A counterweight hangs on the back run of the lift's toothed belt, inside a closed column. The belt's teeth lie in a grooved anchor on the counterweight. What is missing is the piece that keeps them there.

From the anchor's centre: it is 100 wide and 86 high, with four M8 threads, 84 apart across and 50 apart in height. The belt is 55 wide, and its smooth back is level with the anchor's side lands. The counterweight pulls with about 1.5 kN when the lift accelerates; assume that the teeth try to climb out with as much.

The piece is fitted and removed through a window in the column's back, 120 wide and 100 high, level with the anchor and 143 mm behind it. Make 60 a year.

The grooves take the pull; this piece only has to hold the belt's back down. A flat S235 bar does it, sawn to 100 × 80 mm from 12 mm stock and drilled.

Its size comes from the window: 100 × 80 passes a 120 × 100 opening square on, with 10 mm to spare on each side. It still covers nearly six pitches of the belt.

Four 9 mm holes on 84 × 50 mm leave the belt free between the screws. If 1.5 kN press outward over the belt's width, the plate bends with 1,500 × (84/4 − 55/8) = 21 N m. Its section modulus is 80 × 12² / 6 = 1,920 mm³, so the stress is 11 MPa, and it stays flat enough to keep every tooth in its groove. It needs no grooves, as the belt's back is smooth.

CAD program (CadQuery, mm):

```python
"""Belt clamp."""

import cadquery as cq

CLAMP_W = 100
CLAMP_PITCH = (84, 50)
CLAMP_PLATE = (80, 12)
CLEAR = {4: 4.5, 5: 5.5, 6: 6.6, 8: 9, 10: 11, 12: 13.5, 14: 15.5, 16: 17.5}

clamp = (
    cq.Workplane("XY")
    .box(CLAMP_W, *CLAMP_PLATE, centered=(True, True, False))
    .faces(">Z")
    .workplane()
    .rarray(*CLAMP_PITCH, 2, 2)
    .hole(CLEAR[8])
)

result = clamp
```
